This is the lower half of a bench drill's belt cover. A hinged lid will be made to its outline. Datum: spindle axis, y to the rear; z from the head's top face, on which the tray lies.

- Head: M6 threads at x ±31, y -28 and 244; a 60 mm tower at (0, 0); a 20 mm pivot collar at (-22, 140).
- Pulleys, from z 18 up: 131 mm across at the spindle; 125 mm on an idler that swings between (28, 164) and (14, 182); 106 mm on the motor, at x 0, y 342 to 372. The motor's 56 mm boss comes up from below.
- Left wall: two hinges at y 110 and 320, each with 3 mm rivets 24 mm apart, at z 31.
- Right wall: lid screw's rivet nut (7 mm hole) at y 23, z 33; microswitch, 10.3 mm thick, on M3 screws at (y 23.1, z 23.1) and (y 0.9, z 12.9).
- Switch leads: 10 mm hole at (-6, -70).

2,000 a year.

The pulleys set the outline. The idler reaches x = 28 + 62.5 = 90.5 mm, and the motor's pulley y = 425 mm. A pan 208 mm wide, from y -85 to 435, clears them by about 13 and 9 mm, and leaves the right wall free for the switch.

I deep draw it from 0.8 mm DC01. One drawn shell has no seams and is stiff for its thickness. Drawing asks for large radii: 45 mm in the corners, 6.5 mm round the floor. The wall is 47 mm high, which gives hinges, lid screw and switch their places. A 4 mm flange turned outward stiffens the edge and carries the lid.

All holes are pierced after drawing, since the sheet would pull them out of place. The tower gets 62 mm and the pivot's collar 24 mm. The motor's boss moves 30 mm, so its slot is 62 mm wide and 92 mm long, with 3 mm to spare all round. The tray is painted black.

The model, in CadQuery:

```python
"""Belt tray.

The model's origin is the middle of the tray's underside, 175 mm (COVER_Y) behind the spindle axis; z starts at the head's top face.
The y values below count from the spindle axis; LID_SWITCH_Z and LID_SCREW_Z count from the head's underside, HEAD_H lower.
"""

from math import pi, sqrt
import cadquery as cq

HEAD_H = 208
TOWER_D = 60
MOTOR_STEPS, IDLER_STEPS, SPINDLE_STEPS = (101, 84, 67, 50), (120, 103, 86, 69), (126, 109, 92, 75)  # pitch diameters; the idler stands on its small step
FRONT_GROOVE = 1
REAR_GROOVE = 2
FRONT_BELT_L, REAR_BELT_L = 652, 642  # pitch lengths of Z belts 630 and 620
IDLER_X = 24
PIVOT = (-22, 140)
MOTOR_SLIDE = (-16, 14)
COVER_W = 208
COVER_FRONT = -85
COVER_L = 520
COVER_R = 45
COVER_T = 0.8
TRAY_H = 47
RIM_W = 7
COVER_Y = COVER_FRONT + COVER_L / 2
HINGE_Y = (110, 320)
HINGE_RIVETS = (-12, 12)
TRAY_SCREWS = [(x, y) for x in (-31, 31) for y in (-28, 244)]
LEAD_AT = [(-6, -70), (-31, -70)]
LEAD_HOLE = 10
V3_HOLES = [(-11.1, 5.15), (11.1, -5.15)]
LID_SWITCH_Y = 12
LID_SWITCH_Z = 226
LID_SCREW_Y = 23
LID_SCREW_Z = 241


def centres(d1, d2, length):
    """The distance at which a belt lies tight on two pitch diameters."""
    b = length / 4 - pi * (d1 + d2) / 8
    return b + sqrt(b * b - (d1 - d2) ** 2 / 8)


FRONT_BELT, REAR_BELT = (SPINDLE_STEPS[FRONT_GROOVE], IDLER_STEPS[-1 - FRONT_GROOVE], FRONT_BELT_L), (IDLER_STEPS[-1 - REAR_GROOVE], MOTOR_STEPS[REAR_GROOVE], REAR_BELT_L)
IDLER_Y = sqrt(centres(*FRONT_BELT) ** 2 - IDLER_X ** 2)
MOTOR_Y = IDLER_Y + sqrt(centres(*REAR_BELT) ** 2 - IDLER_X ** 2)


def slab(z, out, height):
    """A block with the cover's rounded outline, grown by out."""
    return (
        cq.Workplane("XY", origin=(0, 0, z))
        .box(COVER_W + 2 * out, COVER_L + 2 * out, height, centered=(True, True, False))
        .edges("|Z")
        .fillet(COVER_R + out)
    )


def pan(inset):
    """A solid with the shape of the drawn pan and its flange: the outside at inset 0, the hollow to cut from it at one thickness."""
    step = TRAY_H - COVER_T + inset
    body = slab(inset, -inset, step - inset).faces("<Z").edges().fillet(6.5 - inset)
    x, y = COVER_W / 2 + 1, COVER_L / 2 + 1
    ledge = cq.selectors.BoxSelector((-x, -y, step - 0.1), (x, y, step + 0.1), boundingbox=True)
    return body.union(slab(step, RIM_W - 3, COVER_T)).edges(ledge).fillet(2.5 + inset)


MOTOR_SLOT = (0, MOTOR_Y - COVER_Y - sum(MOTOR_SLIDE) / 2, 62 + MOTOR_SLIDE[1] - MOTOR_SLIDE[0], 62)
FLOOR_HOLES = [([(0, 0)], TOWER_D + 2), ([PIVOT], 24), (LEAD_AT[:1], LEAD_HOLE), (TRAY_SCREWS, 6.6)]
HINGE_HOLES = [(y + k - COVER_Y, TRAY_H - 16) for y in HINGE_Y for k in HINGE_RIVETS]
LID_SWITCH_SCREWS = [(LID_SWITCH_Y - x, LID_SWITCH_Z + y) for x, y in V3_HOLES]
LID_SCREW = (LID_SCREW_Y, LID_SCREW_Z)

tray = pan(0).cut(pan(COVER_T))

for points, d in FLOOR_HOLES:
    tray = tray.cut(
        cq.Workplane("XY", origin=(0, -COVER_Y, 0)).pushPoints(points).circle(d / 2).extrude(3, both=True)
    )

tray = tray.cut(
    cq.Workplane("YZ", origin=(-COVER_W / 2, 0, 0)).pushPoints(HINGE_HOLES).circle(3.2 / 2).extrude(3, both=True)
)

for points, d in [([LID_SCREW], 7), (LID_SWITCH_SCREWS, 3.4)]:
    tray = tray.cut(
        cq.Workplane("YZ", origin=(COVER_W / 2, -COVER_Y, -HEAD_H))
        .pushPoints(points)
        .circle(d / 2)
        .extrude(3, both=True)
    )

tray = tray.cut(
    cq.Workplane("XY", origin=(*MOTOR_SLOT[:2], 0)).slot2D(*MOTOR_SLOT[2:], angle=90).extrude(3, both=True)
)

result = tray
```
